Two arms join a pool robot's lid to its rear deck, and this is the one on the +x side, wanted 6,000 times a year. The datum is the hinge axis, a 5 mm pin held in a block with 16 mm of room between its cheeks. The lid rests on the arm 38 above the axis and takes two 4 mm screws from below, 72 and 84 ahead of it. The block has a roof over the pin, 31 to 34 up, with its front edge 4 ahead of the axis. With the lid shut the arm must pass under that roof, and at 92° open it must stop against the roof's edge. A push on the open lid brings 3.4 N m to this arm. It is outdoors, wet and chlorinated, and must work without grease.

A straight arm from pin to lid would run into the block's roof, so this one is a swan neck: low and nearly level out of the block, then up to the lid. The stretch that meets the roof's edge stands upright at 92°, so it lands flat.

I mould it in acetal, which turns on a steel pin without grease. It is 15 mm wide, with 0.5 mm to each cheek. A solid bar that thick would sink and warp, so it is a channel with a 2.5 mm web on the outer side and a 2.4 mm wall round the edge, which thickens to about 4.5 mm behind the lid's tab. The neck is about 9 mm deep at its slimmest. With 3 N m there and a section modulus of 189 mm³ it sees about 16 MPa, a quarter of acetal's yield.

The pin's hole, in a boss inside the channel, is 5.15 mm at the inner face and opens with its draft to 5.46 mm at the outer. The lid sits on a 3.4 mm tab with a gusset under it, and a slide forms the two screw holes.

CAD program (CadQuery, mm):

```python
"""Right arm, drawn where it sits on the robot with the lid shut: x across, y to the rear, z up. The hinge axis runs along x at y = 168, z = 210."""

import cadquery as cq
from math import acos, cos, radians, sin, tan

THIN = 2.5
DRAFT = 0.6
CLEAR = 4.4
OUT = (1, 0, 0)
IN = (-1, 0, 0)
HINGE_Y = 168
HINGE_Z = 210
LID_RANGE = 92
ARM_X = (84, 99)
ARM_PAD_Z = 248
ARM_TAB = 3.4
ARM_SCREWS = (84, 96)
ROOF_EDGE = -4


def outline(points, at=0, grow=0):
    """A closed outline square to x, through corners (y, z) or (y, z, radius), moved outward by grow. The first corner is sharp."""
    flat = [cq.Vector(p[0], p[1]) for p in points]
    sense = 1 if sum(a.cross(b).z for a, b in zip(flat, flat[1:] + flat[:1])) > 0 else -1
    wire = cq.Workplane("YZ", origin=(at, 0, 0))
    for k, p in enumerate(flat):
        a, b = (p - flat[k - 1]).normalized(), (flat[(k + 1) % len(flat)] - p).normalized()
        tip = p + cq.Vector(a.y + b.y, -a.x - b.x) * (sense * grow / (1 + a.dot(b)))
        if k == 0:
            wire = wire.moveTo(tip.x, tip.y)
        elif len(points[k]) == 2:
            wire = wire.lineTo(tip.x, tip.y)
        else:
            r, half = max(points[k][2] + (grow if a.cross(b).z * sense > 0 else -grow), 0.4), acos(a.dot(b)) / 2
            start = tip - a * (r * tan(half))
            middle = tip + (b - a).normalized() * (r * (1 / cos(half) - 1))
            end = tip + b * (r * tan(half))
            wire = wire.lineTo(start.x, start.y).threePointArc((middle.x, middle.y), (end.x, end.y))
    return wire.close().val()


def prism(points, start, end, draft, grow=0):
    """An outline drawn out along x; it shrinks from start to end by the draft."""
    wires = [outline(points, start, grow), outline(points, end, grow - abs(end - start) * tan(radians(draft)))]
    return cq.Workplane(obj=cq.Solid.makeLoft(wires, True))


def peg(at, way, d, length, draft):
    """A round boss or hole, d across where it starts."""
    return cq.Workplane(obj=cq.Solid.makeCone(d / 2, d / 2 - length * tan(radians(draft)), length, cq.Vector(*at), cq.Vector(*way)))


def neck(run, rise):
    turn = radians(LID_RANGE - 90)
    return (HINGE_Y + run * cos(turn) - rise * sin(turn), HINGE_Z + run * sin(turn) + rise * cos(turn))


def arm_line():
    """The swan neck, seen from the side; its last stretch stands upright when the lid is fully open."""
    return [(78, ARM_PAD_Z), (78, ARM_PAD_Z - ARM_TAB), (102, ARM_PAD_Z - ARM_TAB), (108, 205, 22), (*neck(-36, -16), 20), (*neck(-3, -5.6), 6), (*neck(5.6, -5.6), 5.5), (*neck(5.6, 5.6), 5.4), (*neck(-2, 5.6), 6),
            neck(-28, ROOF_EDGE), (*neck(-39, ROOF_EDGE), 3), (129, ARM_PAD_Z)]


def under_tab():
    return prism([(70, ARM_PAD_Z - ARM_TAB), (102, ARM_PAD_Z - ARM_TAB), (104.3, ARM_PAD_Z - 19), (70, ARM_PAD_Z - 19)], ARM_X[0], ARM_X[1] - THIN, DRAFT, 0.12)


def make_right_arm():
    inner, outer = ARM_X
    gusset = prism([(78, ARM_PAD_Z - 1), (78, ARM_PAD_Z - 7), (106, ARM_PAD_Z - 18), (104, ARM_PAD_Z - 1)], inner, outer, DRAFT)  # gusset of the tab
    hollow = prism([(104, ARM_PAD_Z), *arm_line()[3:]], inner, outer - THIN, DRAFT, -2.4)
    screws = (
        cq.Workplane("XY", origin=(sum(ARM_X) / 2, 0, ARM_PAD_Z + 1))
        .pushPoints([(0, y) for y in ARM_SCREWS])
        .circle(CLEAR / 2)
        .extrude(-(ARM_TAB + 1.5))
    )
    return (
        prism(arm_line(), inner, outer, DRAFT)
        .union(gusset)
        .cut(hollow)
        .cut(under_tab())
        .union(peg((outer - 1, HINGE_Y, HINGE_Z), IN, 10.4, outer - inner - 1, DRAFT))
        .cut(peg((inner, HINGE_Y, HINGE_Z), OUT, 5.15, 20, -DRAFT))
        .cut(screws)
    )


result = make_right_arm()
```
